This part guides patch cords along one long edge of a rack panel and also serves as hinge pin for a snap-on cover; 40,000 a year, UL 94 V-0, no screws, nothing beyond the panel's edge. The panel is 2.5 mm steel, 2.7 mm coated; from mid-length its edge has notches 6.9 mm deep, 14 mm wide at ±22.2 mm and 22.8 mm wide at 18.1 mm either side of ±88.9 and ±177.8 mm, where 11.5 × 8 mm windows start 8.5 mm inside the edge. Cords of 6 mm enter sideways at most 50 mm apart, stay in, turn over radii of at least 1 mm and weigh 50 N, while the cover's 22.5 mm wide clips, at ±133.35 mm, grip 6 mm round bars with flats 2.2 mm inward and 2.4 mm outward of an axis 89.5 mm before the panel and 9 mm inside its edge, with a 4.4 mm key between two bar ends.

Ten fingers at 44.45 mm pitch meet the entry limit and put a gap between bars at each clip. The bars are 39.5 mm long, so the gaps are 4.95 mm: a 6 mm cord springs two fingers apart and is kept, and the key fits with about 0.3 mm each side.

Flame-retardant PC-ABS is moulded in two halves that open across the fingers, since the bars would be undercuts along them. Each finger is a trough with 2.2 mm walls, round toward the cords.

Saddles 6 mm deep cross the notches into hooks 4.5 mm thick, which carry the fingers' moment behind the sheet. The groove is 2.9 mm wide, but ribs and lands stand 2.5 mm apart and nip the coat. Four tongues, 1.2 mm thick and 12.9 mm long, spring 0.9 mm into the windows at 1% strain; openings above them spare the mould a slide.

The model, in FreeCAD:

```python
"""Finger comb. The upper comb; its origin is the middle of its seat, level with the panel's edge."""

import FreeCAD as App
import Part
from FreeCAD import Vector
from math import radians, sin, sqrt, tan

COAT, COAT_PLAY = 0.1, 0.2  # on each side of a sheet: the powder coat, and the room for it with the tolerances
U = 44.45
PANEL_T = 2.5  # it alone carries the fingers' moment to the ears
WINDOW_DEPTH = 8.5
FINGER_X = [(i - 4.5) * U for i in range(10)]
LATCH_X = [-4 * U, -2 * U, 2 * U, 4 * U]
CLIP_X = 3 * U
WALL, DRAFT, FINGER_DRAFT, SHUT_OFF = 2.2, 1, 3, 3
PARTING = 2.5  # depth of the parting line
RAIL_L, RAIL_T, RAIL_DEPTH, RAIL_R = 441, 4.5, 13.5, 1
FLANGE_T, FLANGE_DEPTH, FLANGE_R = 2.6, 20, 1.5
LATCH_GAPS = [(x, 16) for x in LATCH_X]  # middle and width, through rail and flange
CLIP_GAPS = [(x, 9.5) for x in (-CLIP_X, CLIP_X)]  # through the flange only
BAR_D, BAR_L, BAR_REACH, BAR_DEPTH = 6, 39.5, 89.5, 9
INNER_FLAT, OUTER_FLAT, FLAT_L = 0.8, 0.6, 30
FLARE = [(1, 20, PARTING, 13.2, 5.5), (5.5, 14, PARTING, 13.1, 5.3)]
ROOT = (12, 12, PARTING, 13, 5)
KNEE = (46, 9.5, PARTING, 11, 4)
NECK = (85.5, 7, BAR_DEPTH, 11.8, 2.5)
RIM_R, TROUGH_REACH, TROUGH_R, WEB_T = 1.5, 3, 0.8, 1.6
TROUGH_END = 7.5  # depth of its floor at the neck, which the hinge twists and which feeds the bar
SADDLE_W, OPENING_W = 13, 15  # a saddle over the panel's edge; the opening between two at a latch
SADDLE_DEPTH, HOOK_T, HOOK_DEPTH = 6, 4.5, 25  # saddles and hooks carry the fingers' moment
HOOK_TAPER = (1.3, 15)  # a hook thins by so much, over so much of its end
MIDDLE_HOOK_W = 26  # behind the two narrow saddles
GROOVE, GROOVE_R = PANEL_T + 2 * COAT_PLAY, 1
HOOK_LEAD, FLANGE_LEAD = 1.2, 0.8  # chamfers at the groove's mouth
RIB_SIDE, LAND_W, RIB_LEAD = 1.5, 5, 2
TONGUE_W, TONGUE_TIP = 9.5, WINDOW_DEPTH + COAT
TONGUE_HEEL, TONGUE_ROOT = 14, 21.5  # the ramp ends inside the window, so that nothing holds the tongue back
TONGUE_T, TONGUE_BITE, RAIL_RELIEF = 1.2, 0.9, 0.4


def slope(degrees):
    return tan(radians(degrees))


PANEL_REAR, HOOK_REAR = COAT + PANEL_T, GROOVE + HOOK_T
SADDLES = [(x, U + SADDLE_W, U + SADDLE_W) for x in LATCH_X]  # middle, width and the hook's width; a latch parts these in two
SADDLES += [(x, SADDLE_W, MIDDLE_HOOK_W) for x in FINGER_X[4:6]]
HOOK_FACE = GROOVE + (TONGUE_ROOT - PARTING) * slope(DRAFT)
TONGUE_FACE = [(TONGUE_TIP, PANEL_REAR - TONGUE_BITE),  # depth, y
               (TONGUE_HEEL, HOOK_FACE - (TONGUE_ROOT - TONGUE_HEEL) * slope(SHUT_OFF)), (TONGUE_ROOT, HOOK_FACE)]


def outline(side, reach, tilt=0):
    """A symmetric closed wire across a finger; side lists the corners (x, z, radius) of its right half."""
    corners = [*side, *[(-x, z, r) for x, z, r in reversed(side)]]
    points = [Vector(x, 0, z) for x, z, r in corners]
    arcs = []
    for i, (x, z, r) in enumerate(corners):
        back = (points[i - 1] - points[i]).normalize()
        ahead = (points[(i + 1) % len(points)] - points[i]).normalize()
        half = back.getAngle(ahead) / 2
        middle = points[i] + (back + ahead).normalize() * (r / sin(half) - r)
        arcs.append((points[i] + back * (r / tan(half)), middle, points[i] + ahead * (r / tan(half))))
    edges = []
    for i, (start, middle, end) in enumerate(arcs):
        edges.append(Part.LineSegment(arcs[i - 1][2], start).toShape())
        if corners[i][2] > 0:
            edges.append(Part.Arc(start, middle, end).toShape())
    return Part.Wire(edges).rotated(Vector(), Vector(1, 0, 0), tilt).translated(Vector(0, -reach, 0))


def finger_section(reach, width, widest, keel, keel_r):
    """The outside of a finger: widest on the parting line, round toward the cables."""
    half, lean = width / 2, slope(FINGER_DRAFT)
    side = [
        (half - (keel - widest) * lean, -keel, keel_r),
        (half, -widest, 0),
        (half - PARTING * lean, PARTING - widest, RIM_R),
    ]
    return outline(side, reach)


def trough_section(reach, width, widest, keel, keel_r, tilt=0):
    """The hollow of a finger, one wall inside it; tilt gives an end wall its draft."""
    half, lean = width / 2 - WALL, slope(FINGER_DRAFT)
    side = [
        (half - (keel - widest) * lean, WALL - keel, max(keel_r - WALL, TROUGH_R)),
        (half + (widest + WALL) * lean, WALL, 0),
    ]
    return outline(side, reach, tilt)


def plan(depth, width, front, rear):
    """A level strip at that depth, from y = front to y = rear."""
    corners = [(-width / 2, front), (width / 2, front), (width / 2, rear), (-width / 2, rear), (-width / 2, front)]
    return Part.makePolygon([Vector(x, y, -depth) for x, y in corners])


def drafted(x, width, front, rear, depth):
    """A block round x that narrows with the draft, from the parting line down to that depth."""
    left, right = x - width / 2, x + width / 2
    inset = (depth - PARTING) * slope(DRAFT)
    block = Part.makeWedge(
        left, PARTING, front, front + inset, left + inset,
        right, depth, rear, rear - inset, right - inset,
    )
    return block.rotated(Vector(), Vector(1, 0, 0), -90)


def pieces(gaps):
    """Middle and width of each piece that the gaps (middle, width) leave of the rail's length."""
    ends = [-RAIL_L / 2, RAIL_L / 2]
    for x, gap in gaps:
        ends += [x - gap / 2, x + gap / 2]
    ends.sort()
    return [((left + right) / 2, right - left) for left, right in zip(ends[::2], ends[1::2])]


def bottom_edges(solid):
    """The edges of a solid's lowest face, from front to rear."""
    lowest = min(solid.Faces, key=lambda face: face.CenterOfMass.z)
    return sorted(lowest.Edges, key=lambda edge: edge.CenterOfMass.y)


def finger():
    """The solid finger: a flared root, a shaft that slopes in from its knee, and a cross bar with domed ends."""
    flare = Part.makeLoft([finger_section(*row) for row in (*FLARE, ROOT)], True, False, False, 8)
    rows = (ROOT, KNEE, NECK, (BAR_REACH, *NECK[1:]))
    shaft = Part.makeLoft([finger_section(*row) for row in rows], True, True)
    r, end = BAR_D / 2, (BAR_L - BAR_D) / 2
    mid = r * sqrt(0.5)
    middle = Vector(0, -BAR_REACH, -BAR_DEPTH)
    profile = [(-end - r, 0), (-end - mid, mid), (-end, r), (end, r), (end + mid, mid), (end + r, 0)]
    p = [middle + Vector(x, y, 0) for x, y in profile]
    edges = [
        Part.Arc(p[0], p[1], p[2]).toShape(),
        Part.LineSegment(p[2], p[3]).toShape(),
        Part.Arc(p[3], p[4], p[5]).toShape(),
        Part.LineSegment(p[5], p[0]).toShape(),
    ]
    bar = Part.Face(Part.Wire(edges)).revolve(middle, Vector(1, 0, 0), 360)
    return flare.fuse(shaft).fuse(bar)


def trough():
    """What hollows a finger: a pocket at its root and, past a cross web, the long trough."""
    pocket = Part.makeLoft(
        [trough_section(TROUGH_REACH, *ROOT[1:], tilt=-1), trough_section(ROOT[0] - WEB_T, *ROOT[1:], tilt=1)],
        True, True,
    )
    end = trough_section(*NECK[:3], TROUGH_END + WALL, NECK[4], tilt=1)
    room = Part.makeLoft([trough_section(*ROOT, tilt=-1), trough_section(*KNEE), end], True, True)
    return pocket.fuse(room)


def latch_opening():
    """The room round a latch tongue, open to the outside."""
    lean, relief = slope(SHUT_OFF), TONGUE_TIP - TONGUE_T
    rows = [(0, -RAIL_RELIEF - relief * lean), (relief, -RAIL_RELIEF), *TONGUE_FACE]
    levels = [plan(depth, OPENING_W - 2 * depth * lean, y, 2 * HOOK_REAR - depth * lean) for depth, y in rows]
    return Part.makeLoft(levels, True, True)


def hook(width):
    """A tapering wall behind the panel, with a lead-in at its end."""
    thin, rise = HOOK_TAPER
    end = HOOK_REAR - (HOOK_DEPTH - PARTING) * slope(DRAFT)
    corners = [
        Vector(-width, end - thin, -HOOK_DEPTH),
        Vector(-width, HOOK_REAR, -HOOK_DEPTH),
        Vector(-width, end + rise * slope(DRAFT), rise - HOOK_DEPTH),
    ]
    wedge = Part.Face(Part.makePolygon([*corners, corners[0]])).extrude(Vector(2 * width, 0, 0))
    wall = drafted(0, width, GROOVE, HOOK_REAR, HOOK_DEPTH).cut(wedge)
    return wall.makeChamfer(HOOK_LEAD, bottom_edges(wall)[:1])


def grip():
    """What nips the panel at a finger: a crush rib on the hook and a land on the rail, without draft, with lead-ins."""
    end = HOOK_DEPTH - HOOK_LEAD
    rows = ((PARTING, PANEL_REAR), (end - RIB_LEAD, PANEL_REAR), (end, HOOK_FACE + COAT_PLAY))
    half = RIB_SIDE * sqrt(0.5)
    corners = [(0, 0), (half, half), (0, 2 * half), (-half, half), (0, 0)]
    diamonds = [Part.makePolygon([Vector(x, ridge + y, -depth) for x, y in corners]) for depth, ridge in rows]
    rib = Part.makeLoft(diamonds, True, True)
    end = FLANGE_DEPTH - 2 * FLANGE_LEAD
    rows = ((PARTING, COAT), (end - RIB_LEAD, COAT), (end, -2 * COAT_PLAY))
    levels = [plan(depth, LAND_W - 2 * depth * slope(DRAFT), -RIB_SIDE, face) for depth, face in rows]
    land = Part.makeLoft(levels, True, True)
    return rib, land


# Root rail with round edges, notched before each latch, and the thinner flange
comb = Part.makeBox(RAIL_L, RAIL_T, RAIL_R + 0.1, Vector(-RAIL_L / 2, -RAIL_T, -PARTING))
comb = comb.makeFillet(RAIL_R, max(comb.Faces, key=lambda face: face.CenterOfMass.z).Edges)
comb = comb.fuse(drafted(0, RAIL_L, -RAIL_T, 0, WINDOW_DEPTH))
for x, width in pieces(LATCH_GAPS):
    rail = drafted(x, width, -RAIL_T, 0, RAIL_DEPTH)
    comb = comb.fuse(rail.makeFillet(RAIL_R, bottom_edges(rail)[:1]))
for x, width in pieces(LATCH_GAPS + CLIP_GAPS):
    flange = drafted(x, width, -FLANGE_T, 0, FLANGE_DEPTH)
    comb = comb.fuse(flange.makeFillet(FLANGE_R, bottom_edges(flange)[1:3]))
comb = comb.removeSplitter()
lead = [(0, 2 * FLANGE_LEAD), (-2 * FLANGE_LEAD, -2 * FLANGE_LEAD), (0, -2 * FLANGE_LEAD), (0, 2 * FLANGE_LEAD)]
lead = Part.makePolygon([Vector(-RAIL_L, y, z - FLANGE_DEPTH) for y, z in lead])
comb = comb.cut(Part.Face(lead).extrude(Vector(2 * RAIL_L, 0, 0)))  # lead-in for the panel's edge

# Saddles over the panel's edge, with hooks behind it
for x, width, hook_w in SADDLES:
    comb = comb.fuse(Part.makeBox(width, HOOK_REAR + WALL, PARTING, Vector(x - width / 2, -WALL, -PARTING)))
    comb = comb.fuse(drafted(x, width, -WALL, HOOK_REAR, SADDLE_DEPTH))
    comb = comb.fuse(hook(hook_w).translated(Vector(x, 0, 0)))
comb = comb.removeSplitter()

# Latches: a tongue leans from the end of each wide hook into a window of the panel
tongue = [plan(depth, TONGUE_W - 2 * (TONGUE_ROOT - depth) * slope(SHUT_OFF), y, y + TONGUE_T) for depth, y in TONGUE_FACE]
tongue = Part.makeLoft(tongue, True, True)
for x in LATCH_X:
    comb = comb.cut(latch_opening().translated(Vector(x, 0, 0)))
    comb = comb.fuse(tongue.translated(Vector(x, 0, 0)))
comb = comb.removeSplitter()


def in_groove_corner(edge):
    """Whether an edge runs along the groove's floor, at the rail or at a hook."""
    middle = edge.CenterOfMass
    return abs(middle.z + SADDLE_DEPTH) < 0.01 and min(abs(middle.y), abs(middle.y - GROOVE)) < COAT


comb = comb.makeFillet(GROOVE_R, [edge for edge in comb.Edges if in_groove_corner(edge)])

(rib, land), one_finger, one_trough = grip(), finger(), trough()
for x in FINGER_X:
    comb = comb.fuse(rib.translated(Vector(x, 0, 0)))
    comb = comb.fuse(land.translated(Vector(x, 0, 0)))
    comb = comb.fuse(one_finger.translated(Vector(x, 0, 0)))
    comb = comb.cut(one_trough.translated(Vector(x, 0, 0)))

# Flats on the bars, under the clips' jaws
flats = (INNER_FLAT - BAR_D, BAR_D - OUTER_FLAT)
for x in (-CLIP_X, CLIP_X):
    for z in flats:
        corner = Vector(x - FLAT_L / 2, -BAR_REACH - BAR_D / 2, z - BAR_DEPTH - BAR_D / 2)
        comb = comb.cut(Part.makeBox(FLAT_L, BAR_D, BAR_D, corner))

result = comb.removeSplitter()
Part.show(result)
```
